Behind the sweeping roller of a floor robot, crumbs tend to shoot through under the body. A part is wanted that catches them and guides them up to the suction port behind the roller.

- Datum: the floor, and the middle of a groove in the frame that carries the part; forward is positive.
- The groove is 1.7 mm wide, 146 mm long and opens downward, from 7 to 9 mm above the floor.
- The roller is 38 mm in diameter, with its axis 20.5 mm ahead and 19 mm up. Its underside sweeps rearward.
- The frame's mouth begins 2.9 mm ahead of the datum.
- It must come within 1 mm of a hard floor without scratching it, and survive door sills of 12 mm and wet tiles.

60,000 are needed each year.

The section is the same all along, so I extrude it in EPDM rubber and cut it to 145.6 mm. The rubber stands water and will not scratch tiles.

A root 1.6 mm thick is glued into the groove. Below the frame the blade leans forward, toward the roller, and ends 0.4 mm above the floor. Its upper face is then a ramp of about 54 degrees, up which the roller throws the dirt. A blade hanging straight down would only stop it.

Straight below the root, though, the ramp would not lead into the frame's mouth. It would pass under the mouth's edge 3.4 mm above the floor and end 2.1 mm behind that edge, in a corner below the frame where dirt lodges. So the blade stands 2.1 mm further forward, on a shoulder 1.2 mm thick that is glued to the frame's underside and ends flush with the mouth's edge. The root stops 0.3 mm short of the groove's end, so that the shoulder seats on the frame.

The blade tapers from about 1.5 mm at the shoulder to 0.9 mm at the tip, so a push at its edge bends it evenly over its upper half, not just at the shoulder. Blade and shoulder stay at least 2.3 mm clear of the roller, so the bristles do not beat on them.

The drawback is that the blade points against the direction of travel. A sill folds it back under itself, and how often it stands that has to be tested. The fold also pulls at the shoulder's glue along the mouth's edge, so the test must cover that too.

The model, in build123d:

```python
"""Pickup lip. +y is forward and z = 0 is the floor; the middle of the frame's groove lies at y = -30.5."""

from build123d import *

FLOOR_Z = 10  # floor clearance
ROLLER_L = 150


def poly(points, corner=0):
    """A polygon; corner is one radius for all corners, or a radius for each."""
    turn = sum(a[0] * b[1] - a[1] * b[0] for a, b in zip(points, [*points[1:], points[0]]))
    with BuildSketch() as shape:
        Polygon(*(points if turn > 0 else points[::-1]), align=None)
        for point, radius in zip(points, corner if isinstance(corner, list) else [corner] * len(points)):
            if radius:
                fillet(shape.vertices().sort_by_distance((*point, 0))[0], radius)
    return shape.sketch


def pad(sketch, start, end, plane=Plane.XY):
    extrude(plane.offset(start) * sketch, end - start, dir=plane.z_dir)


ALONG_X = Plane.YZ  # sketch in y and z
LIP_HALF = ROLLER_L / 2 - 2.2
FRAME_Z, LIP_Y = FLOOR_Z - 3, -30.5
MOUTH_Y = LIP_Y + 2.9  # rear edge of the frame's mouth, where the shoulder ends
ROOT_TOP = FLOOR_Z - 1.3  # short of the groove's end, so that the shoulder seats on the frame
LIP_SECTION = [(LIP_Y - 0.8, ROOT_TOP), (LIP_Y - 0.8, FRAME_Z - 1.2), (MOUTH_Y - 1.6, FRAME_Z - 1.2), (MOUTH_Y + 3.2, 0.4), (MOUTH_Y + 4, 0.8), (MOUTH_Y, FRAME_Z - 0.7), (MOUTH_Y, FRAME_Z), (LIP_Y + 0.8, FRAME_Z), (LIP_Y + 0.8, ROOT_TOP)]

with BuildPart() as lip:
    pad(poly(LIP_SECTION), -LIP_HALF, LIP_HALF, ALONG_X)

result = lip.part
```
